Four hose ports leave the back of a coolant unit, and each needs a part that steadies its pipe in the rear panel. That makes 8,000 a year.

The pipe is 38 mm outside and gets a 50.5 mm flange welded on at each end. The panel is 1.5 mm sheet with a 52 mm hole on the pipe's axis and four 5 mm holes in a 50 mm square round it. M4 x 6 screws come through these from outside, and no one can hold a nut behind them.

During assembly the pipe must slide 4 mm lengthwise, and it may sit up to 0.5 mm off the hole's centre. In use the part takes the sideways weight of a hose end, about 50 N. Inside the panel, the nearest wall is 34 mm from the axis. Expect damp and the odd drip.

The pipe must be held sideways yet stay free to slide, so this is a plain plate with a close bore and no grip. The bore is 38.3 mm, 0.3 mm over the pipe. The welded flanges will not pass it, so the plate is threaded on before the second one is welded.

It lies behind the panel and is 64 mm square. That overlaps the 52 mm hole by 6 mm at the middle of each side and stays 2 mm clear of the nearest wall. The four M4 threads are in the plate itself, so no nuts are needed. At 4 mm thick it gives nearly six turns, and the screws reach through it. The panel's 5 mm holes let the plate shift half a millimetre to find the pipe before it is tightened.

I use 316, laser cut, drilled and tapped, because coated steel would soon be rubbed bare by the sliding pipe and rust. The plate does not resist a pull along the hose.

The model, in FreeCAD:

```python
"""Port flange."""

import FreeCAD as App
import Part
from FreeCAD import Vector

TUBE = 38
PORT_PLATE = 64
PORT_T = 4
PORT_PITCH = 50
PORT_PLAY = 0.3

plate = Part.makeBox(
    PORT_PLATE, PORT_PLATE, PORT_T, Vector(-PORT_PLATE / 2, -PORT_PLATE / 2, 0)
)
plate = plate.makeFillet(5, [e for e in plate.Edges if e.BoundBox.ZLength > PORT_T / 2])

holes = [Part.makeCylinder((TUBE + PORT_PLAY) / 2, PORT_T + 2, Vector(0, 0, -1))]
for x in (-PORT_PITCH / 2, PORT_PITCH / 2):
    for y in (-PORT_PITCH / 2, PORT_PITCH / 2):
        holes.append(Part.makeCylinder(4 / 2, PORT_T + 2, Vector(x, y, -1)))

result = plate.cut(holes)
Part.show(result)
```
